- Outer half of a pair of sliding struts that hold a toy crane's boom wherever it is left.
- Datum: the pivot on the crane's roof, a lug 4 mm wide with a 2.1 mm hole for a 2 mm pin. The pin must turn in the lug and sit fast in this part, where its rolled knurl stands 0.1 mm over a 2 mm hole.
- Two steel rods, 2 mm in diameter, slide at y ±5. Each has a 2.6 mm head at its inner end and is fixed to a yoke on the boom.
- The yoke's pivot moves from 76.9 to 103.1 mm from the datum. The yoke's end face is 9.5 mm nearer, and the heads' undersides are 65.1 mm nearer. Both ends of travel must be stopped here.
- A silicone tube 1.5 x 3.5, 7 mm long, grips each rod and has to be held in place.
- Load: up to 14 N on each rod while the boom is being moved.
- The rods are pushed in from the pivot end.
- 50,000 pairs a year.

Both barrels and a bridge between them form one acetal moulding, so the rods stay parallel and slide dry.

The length is 76.9 - 9.5 = 67.4 mm, so the yoke's face meets the barrel mouths at the short end. At the long end the heads stand at 103.1 - 65.1 = 38 mm. There the bore steps from 2.75 to 2.15 mm and catches them. Core pins from each end meet at this step, and each bore widens away from it by 0.5° a side for release.

Near the mouth each barrel thickens to a 5.6 mm collar with a pocket, 3.5 mm wide and 7 mm long, open on one side. The tube is laid in there, and the pocket's ends hold it as the rod slides.

The pivot eyes stand 4.4 mm apart round the 4 mm lug, and are drilled 2 mm in line to grip the pin. The weak spot is the open foot, where the widened bore leaves about 0.9 mm of wall.

The model, in FreeCAD:

```python
"""Strut sleeves."""

import FreeCAD as App
import Part
from FreeCAD import Vector
from math import cos, dist, radians, sin, tan

WALL = 1.5
PIN = 2
FOOT = (21, 38.5)
BOOM_ANGLE = 52.5
BOOM_HIGH = 70
YOKE_PIVOT = (82.5, 7.5)
STRUT_BASE, STRUT_Y, SLEEVE_D, EYE_D, EYE_W = (-6, 58.6), 5, 5.2, 5.8, 5.6
ROD, SOCKET, COLLAR, COLLAR_D = 2, 9.5, 10, 5.6
ROD_HEAD = 2.6
ROD_STOP = 38
BUSH_D = 3.5
BUSH_L = 7

X, Y = Vector(1, 0, 0), Vector(0, 1, 0)


def on_boom(x, z, angle=BOOM_ANGLE):
    a = radians(angle)
    return FOOT[0] + x * cos(a) - z * sin(a), FOOT[1] + x * sin(a) + z * cos(a)


def strut_length(angle):
    return dist(STRUT_BASE, on_boom(*YOKE_PIVOT, angle))


SLEEVE_L = strut_length(BOOM_HIGH) - SOCKET
STRUT_HALF = STRUT_Y + EYE_W / 2

BUSH_X = SLEEVE_L - COLLAR + WALL


def bush_pocket():
    """Open on the upper side, where the bush is laid in."""
    r = BUSH_D / 2
    left, right = Vector(BUSH_X, STRUT_Y - r, 0), Vector(BUSH_X, STRUT_Y + r, 0)
    up = Vector(0, 0, 4)
    bottom = Part.Arc(left, Vector(BUSH_X, STRUT_Y, -r), right).toShape()
    sides = Part.makePolygon([right, right + up, left + up, left])
    return Part.Face(Part.Wire([bottom] + sides.Edges)).extrude(X * BUSH_L)


def barrel_bores():
    """From the step: back to the open foot for the rod's head, and forward to the mouth for its shank."""
    x0, x1 = -EYE_D, SLEEVE_L + 1
    head, shank = (ROD_HEAD + 0.15) / 2, (ROD + 0.15) / 2
    slope = tan(radians(0.5))
    back = Part.makeCone(head + (ROD_STOP - x0) * slope, head, ROD_STOP - x0, Vector(x0, STRUT_Y, 0), X)
    forward = Part.makeCone(shank, shank + (x1 - ROD_STOP) * slope, x1 - ROD_STOP, Vector(ROD_STOP, STRUT_Y, 0), X)
    return back.fuse(forward)


drilled = True

r, collar = SLEEVE_D / 2, COLLAR_D / 2
eye = Part.makeCylinder(EYE_D / 2, EYE_W, Vector(0, STRUT_HALF, 0), -Y)
barrel = Part.makeCylinder(r, SLEEVE_L - COLLAR - 0.5, Vector(0, STRUT_Y, 0), X)
flare = Part.makeCone(r, collar, 0.5, Vector(SLEEVE_L - COLLAR - 0.5, STRUT_Y, 0), X)
mouth = Part.makeCylinder(collar, COLLAR, Vector(SLEEVE_L - COLLAR, STRUT_Y, 0), X)
sleeve = barrel.multiFuse([flare, mouth, eye]).removeSplitter().cut(barrel_bores()).cut(bush_pocket())

bridge = Part.makeCylinder(2.6 / 2, 2 * (STRUT_Y - 2), Vector(SLEEVE_L - 6, -(STRUT_Y - 2), 0), Y)
sleeves = bridge.fuse(sleeve).fuse(sleeve.mirror(Vector(0, 0, 0), Y))
if drilled:
    sleeves = sleeves.cut(Part.makeCylinder(PIN / 2, 40, Vector(0, -20, 0), Y))

result = sleeves.removeSplitter()
Part.show(result)
```
